In a small outrunner motor, fourteen magnets of alternating poles turn round the stator, and this ring holds them and closes their magnetic circuit. Taking the underside of the cap's shoulder as datum, the cap's spigot reaches 0.8 mm down and is 23.06 mm across; the cap's rim is 24.4 mm across, and the ring should not stand out beyond it. The magnets butt against the spigot and reach from 0.8 to 5.6 mm down. They cover 21 degrees each, have an outer radius of 11.08 mm and weigh 0.12 g. Reckon with a mean field of 0.9 T over a 3.9 mm pole, and with 43,000 rpm unloaded on a full pack. The motor is open to damp air. Needed: 6,000 a year.

The ring must be magnetic, so it is steel: free-cutting 11SMnPb30, turned and then nickel plated against rust.

Half of each pole's flux runs sideways through the wall. Behind the magnets the wall is 1.1 mm, from a 22.2 mm bore to the 24.4 mm outside, which gives 0.9 × 3.9 / 2 / 1.1 = 1.6 T. A wall of 0.7 mm all the way down would need 2.5 T, more than steel can carry.

Only the top 0.9 mm is bored out to 23 mm. There the cap's spigot presses in with 0.06 mm of interference.

The ring is 5.8 mm high, so it covers the magnets and 0.2 mm more. At 43,000 rpm each magnet pulls outward with about 26 N; with the ring's own mass this makes some 32 MPa round the wall, which is little for steel. Chamfers of 0.15 mm ease the outer and bore edges at both ends.

CAD program (OpenSCAD, mm):

```openscad
// Rotor ring. z = 0 is its lower end; the cap's shoulder lies on its top, at z = 5.8.

$fn = 192;

LEAD_IN = 0.3;
BELL_D = 24.4;
RING_BORE = 23;
RING_H = 5.8;
// the ring is thick behind the magnets to carry their flux, and is bored out at the top for the cap
MAGNET_SEAT_D = 22.2;
RING_RECESS = 0.9;

module ring_profile() {
    c = LEAD_IN / 2;
    outer = BELL_D / 2;
    seat = MAGNET_SEAT_D / 2;
    bore = RING_BORE / 2;

    polygon([
        [seat + c, 0],
        [outer - c, 0],
        [outer, c],
        [outer, RING_H - c],
        [outer - c, RING_H],
        [bore + c, RING_H],
        [bore, RING_H - c],
        [bore, RING_H - RING_RECESS],
        [seat, RING_H - RING_RECESS],
        [seat, c]
    ]);
}

rotate_extrude() ring_profile();
```
